Design the disc that a holding brake grips. Springs squeeze it with 1,080 N between two flat phosphated steel plates, each 118 mm outside with a 64 mm bore, and it must then hold 25 N m.

It rides on a steel hub with 29 teeth, module 2, 20 degrees, 62 mm over the tips, and slides along it by a few tenths of a millimetre. On assembly it has to pass over a bearing of 52 mm. Three posts of 8 mm stand round it on a 107 mm circle.

The plates stand 5 mm apart when the brake is closed, and the disc's thickness sets the stroke of 0.2 mm. It runs dry at up to 125 °C and turns at 3,000 rpm when released. 4,000 a year.

For torque the friction belongs far out. Only a rim from 76 to 97 mm rubs; the web inside is 0.4 mm lower on both faces. At a friction of 0.3 the two faces hold 0.3 × 2 × 1,080 × 0.0435 = 28 N m, with 0.38 MPa on the lining. The posts leave 99 mm free, so 1 mm remains all round.

A fibre-filled phenolic friction compound makes the whole disc, teeth included, so no lining has to be bonded to a carrier. It is pressed hot in a mould that parts at its middle. Then the rim alone is faced to 5 mm, since that thickness sets the stroke.

The teeth have 0.2 mm of play, so the disc slides freely. They leave a bore of 55.6 mm, which clears the bearing by 1.8 mm all round. Each carries only 28 / 0.029 / 29 = 33 N.

The part in CadQuery (millimetres):

```python
"""Friction disc."""

from math import acos, cos, degrees, pi, radians, sin, tan
import cadquery as cq

PRESSURE_ANGLE = 20
DISC_T = 5
DISC_D, DISC_WEB_D, DISC_RELIEF, DISC_PLAY = 97, 76, 0.4, 0.2  # only the rim rubs
HUB_M = 2
HUB_Z = 29


def polar(r, angle):
    return r * cos(radians(angle)), r * sin(radians(angle))


def half_tooth(r, module, teeth, shift, extra=0):
    """Half the angle that an involute tooth fills at radius r; extra thickens it at the pitch circle."""
    alpha = radians(PRESSURE_ANGLE)
    at_r = acos(min(1, module * teeth / 2 * cos(alpha) / r))
    return degrees((pi / 2 + 2 * shift * tan(alpha) + extra / module) / teeth + tan(alpha) - alpha - tan(at_r) + at_r)


def tooth_gap(module, teeth, shift, root, tip, height, extra=0):
    """The gap between two involute teeth, centred on +x."""
    flank = [polar(r, 180 / teeth - half_tooth(r, module, teeth, shift, extra)) for r in (root, (root + tip) / 2, tip)]
    other = [(x, -y) for x, y in flank]
    return (
        cq.Workplane("XY")
        .moveTo(*flank[0])
        .threePointArc(flank[1], flank[2])
        .lineTo(tip + 1, flank[2][1])
        .lineTo(tip + 1, other[2][1])
        .lineTo(*other[2])
        .threePointArc(other[1], other[0])
        .close()
        .extrude(height)
    )


tip, root = HUB_M * (HUB_Z / 2 + 1.2), HUB_M * (HUB_Z / 2 - 0.6)
web_t = DISC_T - 2 * DISC_RELIEF

gap = tooth_gap(HUB_M, HUB_Z, 0, root, tip + 0.1, web_t, DISC_PLAY)
gaps = (
    cq.Workplane("XY")
    .polarArray(0, 0, 360, HUB_Z)
    .eachpoint(lambda loc: gap.val().moved(loc), True)
)
spline = cq.Workplane("XY").circle(tip).extrude(web_t).cut(gaps)

web = cq.Workplane("XY").circle(DISC_D / 2).extrude(web_t).cut(spline)
rim = cq.Workplane("XY").circle(DISC_D / 2).circle(DISC_WEB_D / 2).extrude(DISC_T)

result = web.translate((0, 0, DISC_RELIEF)).union(rim)
```
